The front panel of a hand pendant carries an emergency stop and four push buttons. Datum: the case's centreline and its top edge.

- It closes a plastic case from the front, lying in a rebate 85 mm wide, from 1.5 to 268.5 mm down and 2.28 mm deep, with 1.5 mm corners.
- Six bosses behind it, at 33 mm each side and 13, 135 and 257 mm down, take 2.9 mm tapping screws.
- The stop needs a 22.5 mm hole. Its head is 40 mm across and its contact block 28 mm square.
- The buttons have 7 mm threads and 10 mm nuts. A gloved thumb must find each one alone, and nobody reaching for a button may hit the stop.
- Someone will slap the stop: allow 150 N.
- It hangs in a welding shop, and 150 are made a year.

A slap on the stop bends the panel between screws 122 mm apart. Beside the 22.5 mm hole 62 mm of width is left, so 150 N gives about 4.5 N m and, at 2.28 mm thick, 83 MPa. 5052-H32 yields near 190 MPa. The sheet is as thick as the rebate is deep, so the panel ends flush.

It is a flat blank cut by laser with all its holes, then anodised black. No tool is needed. At 84.4 by 266.4 mm it has 0.3 mm of play round the edge, which also allows for the case's draft.

The stop sits on the centreline 65 mm down, between two rows of screws, where its contact block clears the bosses. The buttons form a block of four, 36 mm apart across and 45 mm apart down, beginning 150 mm down. That leaves about 60 mm between the stop's head and the nearest button.

Behind the stop's red head ISO 13850 asks for yellow, which the black panel alone would not give. So a yellow self-adhesive ring, 60 mm across with a 22.5 mm hole, is stuck on before the stop is fitted, and the stop's collar holds it down. It shows 10 mm all round the head and clears the screws.

The part in OpenSCAD (millimetres):

```openscad
// Pendant face. z is 0 at the case's top edge and points up; y is 0 at the case's back, 44 mm behind the panel's front.

$fn = 96;

PENDANT_W = 88;
PENDANT_D = 44;
PENDANT_L = 270;
PENDANT_FACE_T = 2.28;
PENDANT_LIP = 1.5;
PENDANT_SCREWS = [for (x = [-33, 33], z = [-13, -135, -257]) [x, z]];
STOP_AT = [0, -65];  // the stop sits on a yellow adhesive ring, 60 across
BUTTONS = [for (z = [-150, -195], x = [-18, 18]) [x, z]];

// A rectangle between limits.
module patch(u0, u1, v0, v1, radius = 0) {
    translate([u0, v0])
        offset(r = radius)
            offset(delta = -radius)
                square([u1 - u0, v1 - v0]);
}

module pendant_rim(inset, radius = 0) {
    patch(inset - PENDANT_W / 2, PENDANT_W / 2 - inset, inset - PENDANT_L, -inset, radius);
}

module holes(d, places) {
    for (place = places)
        translate(place)
            circle(d = d);
}

translate([0, PENDANT_D, 0])
    rotate([90, 0, 0])
        linear_extrude(height = PENDANT_FACE_T)
            difference() {
                pendant_rim(PENDANT_LIP + 0.3, 1.5);
                holes(22.5, [STOP_AT]);
                holes(7.2, BUTTONS);
                holes(3.2, PENDANT_SCREWS);
            }
```
